- Stiffens the joint between an upright post and the horizontal seat plate that a heavy caster bolts to.
- Post: 100 × 100 mm box, 6 mm wall, 173 mm tall above the seat.
- Seat: 20 mm plate. It reaches 70 mm past the post on two opposite sides and 100 mm past it on the inboard side.
- One stiffener goes on each of these three sides, at four casters.
- On two of the four posts a 6 mm vent hole sits in the middle of the inboard face, 86 mm up, and must stay open.
- On each of the two opposite sides, an M12 hole for the caster is tapped through the seat, 30 mm out from the post's face and 15 mm outboard of the post's centre. Its thread must stay clean.
- Load: 11.2 kN upwards from the caster, acting up to 105 mm inboard of the post's centre as the caster swivels.
- 480 a year, all alike if possible.

The caster pushes up as much as 55 mm outside the post's face, so 11.2 kN tries to fold the seat with about 0.62 kN m. The 20 mm seat can stand that, but the moment would enter the post's 6 mm wall along one weld at its foot. A tall triangle spreads it up the wall.

I make it 150 mm high, which stays below the top of the 173 mm post, and 60 mm wide, which leaves 10 mm of seat for the weld on the short sides. At 10 mm thick, and with 140 mm of its height on the post, even one gusset taking everything sees 19 MPa there.

Both tips are cut off to 10 mm, so there is metal to weld to. The flat S355 blank has no hand: one laser-cut shape fits all three sides, and inboard it is simply set beside the vent hole. On the short sides it stands in the middle of the post, which leaves only 4 mm between its outboard face and the M12 hole. The weld to the seat on that face therefore stops 20 mm from the post and starts again at 40 mm.

The inner corner is cut off by 10 mm, because a square one would ride on the weld round the post's foot. That weld's legs are 6 mm at most, like the post's wall, so the gusset starts 4 mm beyond it on both the post and the seat. Run the weld right round the post first, then set the three gussets over it.

The model, in build123d:

```python
"""Caster gusset."""

from build123d import *

GUSSET = (60, 150, 10)


def outline(points, plane=Plane.XY, radius=0):
    """A polygon whose normal is the plane's, with its corners rounded."""
    clockwise = sum(a[0] * b[1] - a[1] * b[0] for a, b in zip(points, [*points[1:], points[0]])) < 0
    with BuildSketch(plane) as sketch:
        Polygon(*(points[::-1] if clockwise else points), align=None)
        if radius:
            fillet(sketch.vertices(), radius)
    return sketch.sketch


size = GUSSET
toe = 10
corner = 10  # clears the weld round the post's foot, with legs of up to 6

width, height, thickness = size
with BuildPart() as plate:
    extrude(outline([(corner, 0), (width, 0), (width, toe), (toe, height), (0, height), (0, corner)]), thickness)

result = plate.part
```
